The upper plate of a robot's spring-loaded gripper is bolted to the tool flange and guides the moving half below. Datum: the flange's axis and face.

- Flange: six M10 on a 125 mm circle, the first at 30° from X; a 10 mm dowel at x 62.5 that stands 10.5 mm proud; a centring ring, 80 mm across, that stands 5 mm proud.
- Four guide bushes at x ±140, y ±87 are pressed in from below, 28 mm across, up to a 38 mm collar. They must stand parallel.
- Washers of 37 mm above the bushes carry the hanging half, 1.4 kN. It tilts with up to 880 N m when the arm's swing is braked.
- A cable clip with an M6 screw sits on the long edge at x −60.
- The plate's weight counts against the robot's payload.
- Scale and dust. 1,000 a year.

Weight counts, so the plate is aluminium 6061-T6. At 330 × 230 × 20 mm it weighs 3.9 kg with its holes, against about 11 in steel.

The plate bends most along its length. When a swing is braked, the two bushes at one end carry all 1.4 kN of weight, 86 mm outside the nearest flange screws. That balances 1,400 × 0.14 = 200 N m of the tilt. The rods pass the other 680 into the four bushes, half of it at each end. Across those screw holes the plate sees about 33 MPa. The 20 mm are there for the bushes, which need a long seat to stand square.

The blank is sawn from plate and chamfered. Ring pilot, four bush bores and dowel hole are then machined in one set-up, because the rods slide freely only if the bores are parallel and true to the flange. The bush bores have their 1 mm lead-in chamfer on the underside, where the bushes enter; with it on top, they would start on a sharp edge and could go in askew. A back-chamfering cutter reaches it through the bore in the same set-up.

The six screw holes are plain 11 mm clearance, since ring and dowel do the locating. The ring pilot is 5.5 mm deep, which leaves 0.5 mm beyond the ring. At 5 mm, just as far as the ring stands proud, a ring slightly too long would hold the plate off the flange. The clip's thread goes into the edge, clear of the moving half.

The model, in FreeCAD:

```python
"""Top plate."""

import math
import FreeCAD as App
import Part
from FreeCAD import Vector

LEAD = 1  # lead-in chamfer of seats
PLATE_CORNER = 1
PITCH = {6: 1}
TAP_DRILL = {6: 5}
CLEARANCE = {10: 11}
TOOL_CIRCLE = 125
TOOL_PILOT = 80
DOWEL = 10
TOP_PLATE = (330, 230, 20)
ROD_SPACING = (280, 174)
BUSH_D = 28
UP, DOWN = Vector(0, 0, 1), Vector(0, 0, -1)


def polar(r, degrees):
    return (r * math.cos(math.radians(degrees)), r * math.sin(math.radians(degrees)))


def circle_of(d, count):
    return [polar(d / 2, 180 / count + 360 * k / count) for k in range(count)]


def corners_of(x, y):
    return [(a * x / 2, b * y / 2) for a, b in ((1, 1), (-1, 1), (-1, -1), (1, -1))]


def seat(d, high, at, way):
    """A bore from its floor to its mouth, with a lead-in chamfer."""
    r = d / 2
    return [
        Part.makeCylinder(r, high + LEAD / 2, at, way),
        Part.makeCone(r, r + 1.5 * LEAD, 1.5 * LEAD, at + way * (high - LEAD), way)]


def blind_hole(d, deep, at, way):
    """A drilled hole with a conical end, from a point on the face into the metal."""
    r = d / 2
    return [
        Part.makeCylinder(r, deep + 1, at - way, way),
        Part.makeCone(r, 0, 0.6 * r, at + way * deep, way)]


EDGE = 0.5
ROD_SPOTS = corners_of(*ROD_SPACING)
TOOL_CLIP = Vector(-60, TOP_PLATE[1] / 2, -13)


def make_top_plate():
    x, y, thick = TOP_PLATE
    plate = Part.makeBox(x, y, thick, Vector(-x / 2, -y / 2, -thick))
    plate = plate.makeFillet(PLATE_CORNER, [e for e in plate.Edges if e.BoundBox.ZLength > thick / 2])
    plate = plate.makeChamfer(EDGE, [e for e in plate.Edges if e.BoundBox.ZLength < thick / 2])

    # ring pilot: the ring stands 5 proud
    cuts = seat(TOOL_PILOT, 5.5, Vector(0, 0, -5.5), UP)

    # bush bores: the bushes enter from below
    for px, py in ROD_SPOTS:
        cuts += seat(BUSH_D, thick + 0.5, Vector(px, py, 0.5), DOWN)

    # tool screws
    for px, py in circle_of(TOOL_CIRCLE, 6):
        cuts.append(Part.makeCylinder(CLEARANCE[10] / 2, thick + 2, Vector(px, py, 1), DOWN))

    # cable clip screw
    size, thread_deep = 6, 11
    inward = Vector(0, -1, 0)
    cuts += blind_hole(TAP_DRILL[size], thread_deep + math.ceil(3 * PITCH[size]), TOOL_CLIP, inward)
    cuts.append(Part.makeCylinder(size / 2, thread_deep + 1, TOOL_CLIP - inward, inward))

    # dowel hole
    cuts += blind_hole(DOWEL, 11, Vector(TOOL_CIRCLE / 2, 0, 0), DOWN)

    for tool in cuts:
        plate = plate.cut(tool)
    return plate.removeSplitter()


result = make_top_plate()
Part.show(result)
```
